A screwed plastic cover closes the motor room in a robot's forearm. Coolant mist must stay out, so something has to seal the joint, and it must survive the cover being lifted for repairs.

Lengths are from a line across the casting's flat face, widths from its centreline. The opening runs from about 56 to 337 mm and is about 60 mm to each side at the start, 63 at the end. The face is about 12 mm wide at the opening's sides and far end, and ends at 350; at the start it runs on well past the cover. Six M4 screws stand at 120, 237 and 305 mm, 68 to 69.5 mm to each side. Round each the cover has a 7 mm collar, 1.3 mm high, that must touch the casting. The cover's edge comes down on the seal from 44 to 349 mm, its inner side 70.3 mm from the centreline at the start and 71.8 at the end; round each screw it is solid to 7.5 mm inward of the screw's centre. The cover's wall is only 3 mm thick and bends easily, so the seal must be soft. Oil reaches it. 4,000 a year.

The thin cover can't press hard between its screws, so solid rubber would lift it there. Closed-cell NBR foam yields to light pressure, keeps mist out and stands oil.

The collars fix the gap at 1.3 mm. Sheet of 2 mm is then squeezed by 35%, the same every time the cover goes back on, as long as the screws don't crush the plastic collars. Each collar bears on 23 mm², which at 40 MPa yields under 900 N, or about 0.7 N m on an M4. So the screws get 0.5 N m beyond the drag of their threads.

The gasket is one closed frame, 307.5 mm long and 144 to 148 mm wide, so there is no joint to leak. Most of it is 8.5 to 12 mm wide. Round each screw a notch 8 mm wide opens to the outside, and the collar passes through it to the metal. The seal runs unbroken inside the notches, at least 3.2 mm wide, so a screw hole can't leak inward. The window runs about 4 mm past the opening at both ends, so no foam hangs over the edge.

The frame's two corners at its start stand 72 mm from the centreline. The cover's edge only begins at 70.3 mm there, so with corners at 70 mm less than 0.3 mm of foam would lie under it between 49 and 60 mm along each side, in places none, and mist could get in. Corners at 72 mm put about 1.7 mm of foam under the edge, nearly as much as beside the first screws.

It is cut in one stroke on a steel-rule die.

The part in FreeCAD (millimetres):

```python
"""Cover gasket."""

import math
import FreeCAD as App
import Part
from FreeCAD import Vector


def both_sides(half):
    return [*half, *((x, -y, r) for x, y, r in reversed(half))]


SEAM_END = 350
FOAM = 2
FOREARM_COVER_SCREWS = [(120, 68), (237, 69), (305, 69.5)]
SHAPE = both_sides([(42, 72, 2), *(corner for x, z in FOREARM_COVER_SCREWS for corner in (
    (x - 4, z + 4.5, 1), (x - 4, z - 3.6, 3.5), (x + 4, z - 3.6, 3.5), (x + 4, z + 4.5, 1))), (SEAM_END - 0.5, 74, 2)])
WINDOW = both_sides([(52, 60, 3), (341, 63, 3)])


def outline(corners):
    """A closed wire through corners (x, y, radius)."""
    points = [Vector(x, y, 0) for x, y, r in corners]
    bends = []
    for k, (p, corner) in enumerate(zip(points, corners)):
        u = (points[k - 1] - p).normalize()
        v = (points[(k + 1) % len(points)] - p).normalize()
        half, middle = u.getAngle(v) / 2, (u + v).normalize()
        r = corner[2]
        bends.append((p + u * (r / math.tan(half)), p + middle * (r / math.sin(half) - r), p + v * (r / math.tan(half))))
    edges = []
    for bend, following in zip(bends, bends[1:] + bends[:1]):
        edges.append(Part.Arc(*bend).toShape())
        edges.append(Part.LineSegment(bend[2], following[0]).toShape())
    return Part.Wire(edges)


def sketch(corners):
    return Part.Face(outline(corners))


gasket = sketch(SHAPE).extrude(Vector(0, 0, FOAM))
window = sketch(WINDOW).extrude(Vector(0, 0, FOAM))

result = gasket.cut(window)
Part.show(result)
```
